A servo in a drone's wing moves a control surface behind it through a link on top of the skin.

- With both at neutral, the pins of servo arm and horn are 108.1 mm apart in a straight, clear line.
- A bought nylon clevis goes on each end. It measures 21 mm from pin to open end and is threaded M1.6 × 0.35 from there to 10 mm from the pin. About 7 mm of thread should be engaged at neutral trim.
- The length must be adjustable both ways for trim, in steps finer than 1° at the surface. The horn's lever is 14.4 mm.
- Push and pull: 14 N with the servo stalled.
- Exposed to dew, wet grass and knocks in handling.
- Each aircraft uses two; 1,000 a year.

Push is the harder case, since a thin link buckles before it stretches. A 1.6 mm steel wire pinned over 108 mm buckles at about 50 N, against 14 N from the stalled servo. Stainless 304 needs no coating in wet grass.

With 7 mm in each clevis, each end of the wire stops 14 mm from its pin: 108.1 - 28 leaves a rod 80 mm long. Drawn wire is already the right diameter for M1.6, so it is only straightened, cut and threaded, with no bends to set.

The thread is 10 mm long at each end, 3 mm more than the clevis holds at neutral trim, and the clevis has 4 mm of free thread ahead of the rod. It can therefore be screwed further on as well as back. Half a turn moves the pin 0.175 mm, which is 0.7° at the surface.

The model, in FreeCAD:

```python
"""Pushrod."""

import math

import FreeCAD as App
import Part
from FreeCAD import Vector

CHORD_Z = 45
TE_SWEEP = 17
TE_THICK = 3.2
TOP_SLOPE = 4
ELEVON_CHORD = 55
TAPE = (310, 19, 0.1)
HORN_PIN = (9, 15)
SERVO_SHAFT = (-98, -1.2)  # ahead of and under the hinge
SERVO_ARM = 16
CLEVIS_LENGTH = 21
ROD_D = 1.6
ROD_GRIP = 7
HINGE_RUN = ELEVON_CHORD / math.cos(math.radians(TE_SWEEP))
HINGE_Z = CHORD_Z + TE_THICK / 2 + HINGE_RUN * math.tan(math.radians(TOP_SLOPE))
ELEVON_DROOP = math.degrees(math.atan((HINGE_Z - CHORD_Z - TE_THICK / 2) / ELEVON_CHORD))

HORN_TIP = App.Rotation(Vector(1, 0, 0), -ELEVON_DROOP).multVec(Vector(0, HORN_PIN[0], HORN_PIN[1] + TAPE[2]))
ARM_TIP = Vector(0, SERVO_SHAFT[0], SERVO_SHAFT[1] + SERVO_ARM)
LINK_LENGTH = (HORN_TIP - ARM_TIP).Length
ROD_LENGTH = round(LINK_LENGTH - 2 * (CLEVIS_LENGTH - ROD_GRIP))

part = Part.makeCylinder(ROD_D / 2, ROD_LENGTH)  # M1.6 at both ends

result = part
Part.show(result)
```
